One upright joins the seat frame of a chair scale to the casting on its load cell, 298 mm below. At both ends M8 screws reach 21 mm into it, at x ±20, y -25 and x ±11, y 33 from its axis, with y to the back. The lower casting offers a flat seat of about 64 x 84 mm. A 4 mm cable passes up the axis, through a grommet 14 mm across that stands 1.5 mm proud of the lower seat. The patient's 2,943 N may act 120 mm before or behind the axis, which bends the upright by 353 N·m. It stands in full view and is wiped with disinfectant. The yearly need is 3,000.

Screws at the same four places at both ends suggest a constant section with the screw holes built in. That is an extrusion, here in aluminium 6063-T6, sawn square, tapped 25 mm deep at each end and powder coated. No flange has to be welded on.

The section is about 59 x 79 mm, deepest from front to back, the way the load bends it, and fits on the lower seat. Its wall is 3 mm. Each port is a 15 mm round with a 6.8 mm hole, the tapping size for M8.

The ports alone would carry the load: at the threads they give about 425,000 mm⁴, so 353 N·m at 41 mm makes 34 MPa, and the weight adds 6. Bending pulls each of two screws with 353 / 0.058 / 2 = 3 kN, or 83 MPa. The middle stays open for cable and grommet.

The part in CadQuery (millimetres):

```python
"""Column."""

import cadquery as cq

COLLAR_SEAT = 155
COLUMN = [(0, -37, 0, 90), (29, -32, 7, 170), (18, 42, 12, 0)]
COLUMN_WALL, COLUMN_THREAD = 3, 25
PORTS = [(-20, -25), (20, -25), (-11, 33), (11, 33)]
AXIS_Z = 453

length = AXIS_Z - COLLAR_SEAT


def prism(inset=0):
    """The column's symmetric outline, less an inset all round, at full length."""
    (x0, y0, _, front_bow), (x1, y1, r1, side_bow), (x2, y2, r2, _) = COLUMN
    outline = (
        cq.Workplane("XY")
        .moveTo(x0, y0)
        .radiusArc((x1, y1), -front_bow)
        .radiusArc((x2, y2), -side_bow)
        .lineTo(-x2, y2)
        .radiusArc((-x1, y1), -side_bow)
        .radiusArc((x0, y0), -front_bow)
        .close()
    )
    if inset:
        outline = outline.offset2D(-inset)
    return (
        outline.extrude(length)
        .edges("|Z").edges("<X or >X").fillet(r1 - inset)
        .edges("|Z").edges(">Y").fillet(r2 - inset)
    )


def rods(z, d, height):
    """A rod at each port, from z upwards."""
    return cq.Workplane("XY", origin=(0, 0, z)).pushPoints(PORTS).circle(d / 2).extrude(height)


room = prism(COLUMN_WALL).cut(rods(0, 15, length))

result = (
    prism()
    .cut(room)
    .cut(rods(0, 6.8, length))
    .cut(rods(0, 8, COLUMN_THREAD))
    .cut(rods(length - COLUMN_THREAD, 8, COLUMN_THREAD))
)
```
